The removable top deck of a low driverless vehicle rests on posts that stand on its steel base plate. Design the post.

Heights are from the top of the base plate:
- The plate is 6 thick, with a 10.3 hole on the post's axis. Nothing may show below it.
- The underside of the deck's 4 mm support ring is at 213.
- One M5 × 12 countersunk screw comes down through that ring, on the axis, and reaches 8 below the ring's underside. It is undone at each major service.
- A battery pack stands 18 from the axis of one post.
- Load: 350 N down, from a person leaning on the deck and its own weight.

The vehicle works indoors. 800 posts are needed a year.

A post this slender is loaded almost only along its axis, so a round bar does the job. I turn it from 16 mm bright S235, which welds well to the base plate. 350 N on 201 mm² is under 2 MPa; the diameter is there for the thread and for a firm face under the ring, and it stays 10 mm clear of the battery pack.

The shoulder-to-top length is 213 mm. Below the shoulder, a spigot of 10 × 5 mm drops into the plate's hole and locates the post for welding. It is 1 mm shorter than the plate is thick, so it stays inside.

The top is tapped M5 for 12 mm and drilled to 15. The screw uses 8 mm of that and cannot bottom. Half-millimetre chamfers ease the spigot into its hole and break the top edge.

CAD program (OpenSCAD, mm):

```openscad
// Deck post.

$fn = 96;

HEIGHT = 255;
SKIRT_Z = 30;
DECK_T = 2;
UNDER_DECK = HEIGHT - DECK_T;
LEDGE_T = 4;
LEDGE_Z = UNDER_DECK - LEDGE_T;
BASE_T = 6;
FLOOR = SKIRT_Z + BASE_T;
POST_D = 16;
POST_SPIGOT = 10;
POST_SPIGOT_L = 5;
POST_TAP = 12;
LEAD_IN = 0.5;  // chamfer at the mouth of a bore and on the end of a shaft
PITCH_M5 = 0.8;
eps = 0.01;

// Shaft standing on z = 0, with a lead-in on its top end
module shaft(d, h) {
    rotate_extrude()
        polygon([
            [0, 0],
            [d / 2, 0],
            [d / 2, h - LEAD_IN],
            [d / 2 - LEAD_IN, h],
            [0, h]
        ]);
}

// Hole going down from z = 0
module hole(r, depth) {
    translate([0, 0, -depth])
        cylinder(r = r, h = depth + eps);
}

module post() {
    difference() {
        union() {
            shaft(POST_D, LEDGE_Z - FLOOR);
            translate([0, 0, eps])
                mirror([0, 0, 1])
                    shaft(POST_SPIGOT, POST_SPIGOT_L + eps);
        }
        translate([0, 0, LEDGE_Z - FLOOR]) {
            hole(5 / 2, POST_TAP);
            hole((5 - PITCH_M5) / 2, POST_TAP + 3);
        }
    }
}

post();
```
